The suction channel of a floor squeegee runs between two walls, each with a rubber blade on its outside. At each tip the channel is open; this part closes it, so that the fan draws water and not air.

Heights are measured down from the beam that roofs the channel:

- 0 to 36 mm: two steel walls, 5 mm thick, inner faces 10.8 mm apart.
- 36 to 60 mm: only the blades, 20.8 mm apart.
- The floor lies 54 mm down in work. It is uneven, and the blades' edges bend over on it.
- The fan pulls up to 17 kPa.
- Water, detergent and grit; the seal drags over the floor all shift.
- It must be cheap to replace. 600 a year, besides spares.

The gap has a step, so the seal has one too. It is an upside-down T, cut from 6 mm natural rubber sheet.

The stem is 12.6 mm wide in a 10.8 mm gap, squeezed by 14%. The foot is 22.6 mm wide between blades 20.8 mm apart. It fills the space under both walls, where a straight strip would leave two leaks 5 mm wide.

The foot ends 59 mm below the beam, 5 mm deeper than the floor. It folds over there as the blades do, and follows dips. Suction on the whole face is only about 15 N, so glue on the two walls holds it.

A laser cuts it from flat sheet. The shape needs no mould, and a worn seal is replaced by a new piece of sheet.

The model, in CadQuery:

```python
"""End seal. It shuts the suction channel at each tip. The seal is drawn with y upward: the beam lies at y = 60, the floor at y = 6."""

import math
import cadquery as cq

BLADE_HALF, BLADE_ARCS = 534, ((1524, 1368), (1577, 1392))  # y of the front and rear wall's blade face, in the middle and at the tips
BEAM_Z = 60
RIM_T = 5
RIM_LOW = 24
END_SEAL_T = 6


def symmetric(half):
    """An outline from its half at +x."""
    return [*half, *((-x, y) for x, y in reversed(half))]


def blade_arc(row):
    """Centre, radius and half angle of the front (0) or rear (1) blade face."""
    middle, tip = BLADE_ARCS[row]
    radius = (BLADE_HALF ** 2 + (middle - tip) ** 2) / (2 * (middle - tip))
    return (0, middle - radius), radius, math.asin(BLADE_HALF / radius)


def blade_spot(row, share):
    centre, radius, half = blade_arc(row)
    angle = math.pi / 2 + half * share
    return centre[0] + radius * math.cos(angle), centre[1] + radius * math.sin(angle)


BLADE_TIP = blade_spot(1, -0.993)
TIP_GAP = math.dist(BLADE_TIP, blade_arc(0)[0]) - blade_arc(0)[1]

half = round(TIP_GAP / 2 + 0.9, 1)  # squeezed by 15% between the rims
seal = (
    cq.Workplane("XY")
    .polyline(symmetric([(half, 1), (half, RIM_LOW), (half - RIM_T, RIM_LOW), (half - RIM_T, BEAM_Z)]))
    .close()
    .extrude(END_SEAL_T)
)

result = seal
```
